All supply lines of a welding robot plug in at the rear of its base. This plate closes the cable box there and holds the connectors. Positions are (across, up) from the middle of the base at floor level, in mm.

- Box: opening 266 wide, from 8 to 126 up; the rear face around it is 300 wide and ends at 134. A rubber gasket lies between.
- Threads in the box: M5 at (±142, 14), (±142, 120), (0, 121) and (±47, 9). The last three stand on bosses that reach into the opening: one 18 wide, down to 112, at the top, and two 16 wide, up to 17, on the floor.
- Two heavy connectors: body 66 × 33 behind the plate, flange 93 × 43, four M4 screws on 83 × 32.
- Welding socket with M20 thread; two gas unions with M12 thread.
- Inside: a battery pack, 58 × 54, on two M3 screws 48 apart; a circuit board, 62 × 46, on four M3 posts, 52 × 36.
- An M6 earth screw.
- Plugs are pulled by hand, amid dust and splashes.
- 1,200 needed yearly.

Everything mounts on one flat sheet, so laser cutting makes it without a tool. I take 4 mm mild steel because the sheet itself must hold threads: an M4 gets 4 / 0.7 = 5.7 turns, and the connectors, board and battery need no loose nuts. Powder coat protects it, with the threads masked. Round the earth screw a ring 16 mm across is masked too, on the inside, so that the earth joint bears on bare steel and not on paint.

The outline is 298 × 129 mm and stays within the rear face. The two connectors sit side by side in the upper half, 52 mm either side of the middle, which leaves 11 mm between their flanges. The welding socket goes below them in the middle, between the gas unions. That frees the lower corners inside for the battery on one side and the board on the other. The earth screw sits beside a connector, near the edge.

Seven 5.5 mm holes match the box, two of them along the floor, where the gasket would otherwise be pressed only at its corners.

The model, in CadQuery:

```python
"""Connector plate."""

import cadquery as cq

GASKET = 1.2  # a flat rubber gasket as squeezed


def grid(us, vs):
    return [(u, v) for u in us for v in vs]


FOOT_REAR = -283
FLOOR_SCREWS = grid((-47, 47), (9,))  # on bosses in the rear box, so that the connector plate presses its gasket all along the floor
BACK_SPOTS = grid((-142, 142), (14, 120)) + [(0, 121)] + FLOOR_SCREWS

PANEL_THICK, PANEL_IN = 4, FOOT_REAR - GASKET
PANEL_X = PANEL_IN - PANEL_THICK
CONNECTOR_SPOTS, WELD_SOCKET_AT, GAS_SPOTS, BATTERY_AT, BOARD_AT = [(-52, 90), (52, 90)], (0, 36), [(-42, 30), (42, 30)], (-96, 40), (97, 39)
CONNECTOR_TAPS = [(y + u, z + v) for y, z in CONNECTOR_SPOTS for u, v in grid((-41.5, 41.5), (-16, 16))]  # Han 10 B
BATTERY_TAPS = grid((BATTERY_AT[0] - 24, BATTERY_AT[0] + 24), BATTERY_AT[1:])
BOARD_HOLES = grid((-26, 26), (-18, 18))
POST_SPOTS = [(BOARD_AT[0] + u, BOARD_AT[1] + v) for u, v in BOARD_HOLES]
EARTH_TAP = [(-120, 90)]


def oblong(u0, u1, v0, v1, radius):
    return (
        cq.Workplane("YZ", origin=(PANEL_X, 0, 0))
        .center((u0 + u1) / 2, (v0 + v1) / 2)
        .rect(u1 - u0, v1 - v0)
        .extrude(PANEL_THICK)
        .edges("|X")
        .fillet(radius)
    )


def circles(diameter, spots):
    return (
        cq.Workplane("YZ", origin=(PANEL_X, 0, 0))
        .pushPoints(spots)
        .circle(diameter / 2)
        .extrude(PANEL_THICK)
    )


plate = oblong(-149, 149, 2, 131, 5)

for y, z in CONNECTOR_SPOTS:
    plate = plate.cut(oblong(y - 35, y + 35, z - 17.5, z + 17.5, 2))

for diameter, spots in [
    (5.5, BACK_SPOTS),
    (20.5, [WELD_SOCKET_AT]),
    (12.5, GAS_SPOTS),
    (4, CONNECTOR_TAPS),
    (3, BATTERY_TAPS),
    (3, POST_SPOTS),
    (6, EARTH_TAP),
]:
    plate = plate.cut(circles(diameter, spots))

result = plate
```
